Fan, covers and condenser of a refrigerator are screwed to thin walls that have only foam behind them. A small fixing point is needed behind each screw hole, fifteen in a cabinet and 180,000 a year.
- It sits against the foam side of the wall, on the axis of a 4 mm hole. The wall is 0.6 mm steel or 1.6 mm plastic.
- It takes a 3.5 mm tapping screw, which enters 7.4 to 11.4 mm beyond the wall, depending on the place.
- Foam is poured round it and must not get into the screw's path.
- The fittings weigh under 1 kg each and hang on one to four screws. The main load is the screw's own tightening.
- Room round the axis: 9.8 mm radius at the wall, 12 mm radius from 1 mm behind it, 29 mm deep in all.

Foam alone cannot hold a screw, so the thread goes into a moulded ABS boss. Its flange, 18 mm across and 1.5 mm thick, lies on the back of the wall. Tightening the screw pulls the flange against the wall, so the clamping force does not load the foam.

- **Bore:** 2.8 mm at the mouth, tapering to 2.6 mm. A 3.5 mm screw cuts about 0.35 mm into each side.
- **Depth:** 13 mm. The longest entry is 11.4 mm, so no screw reaches the bottom.
- **Closed end:** 1.5 mm of plastic keeps the foam out of the bore.
- **Boss:** 7.5 mm across at the flange, which leaves over 2 mm of wall round the bore. It tapers by 1° a side to leave the mould.

The whole piece is 14.5 mm long, so one size suits all fifteen places.

Left loose until the foam sets, the piece could shift by more than the 0.25 mm a side that the screw has in its hole, and foam could creep under the flange into the bore's open mouth. So each flange is stuck to the wall before foaming, with an unbroken ring of hot-melt about 10 mm across inside and 16 mm outside, pressed flat while it is hot. Until the melt is hard, a stepped pin through the 4 mm hole centres the bore. The pin is 3.9 mm thick in the hole and 2.7 mm in the bore, so the two axes differ by 0.1 mm at most. Its step ends inside the hole, and its tip 5 mm into the bore, which is too narrow for it beyond 5.7 mm, so that it does not hold the flange off the wall. The ring also helps to keep the round piece from turning as the screw cuts its thread.

The model, in OpenSCAD:

```openscad
// Anchor. A foamed-in boss for a 3.5 tapping screw

$fn = 96;

DRAFT = 0.5;

cored = true;

// Before foaming, a ring of hot-melt, 10 to 16 across, sticks the flange to the wall
flange_d = 18;
flange_t = 1.5;

boss_d = 7.5;
boss_draft = 1;
height = 14.5;

core_d = 2.8;
core_depth = 13;

eps = 0.01;

// A round post of diameter d at z = 0, narrowing upwards by the draft
module tapered(d, h, draft) {
    cylinder(h = h, r1 = d / 2, r2 = d / 2 - h * tan(draft));
}

difference() {
    union() {
        cylinder(h = flange_t, d = flange_d);
        translate([0, 0, flange_t])
            tapered(boss_d, height - flange_t, boss_draft);
    }
    if (cored)
        translate([0, 0, -eps])
            tapered(core_d + 2 * eps * tan(DRAFT), core_depth + eps, DRAFT);
}
```
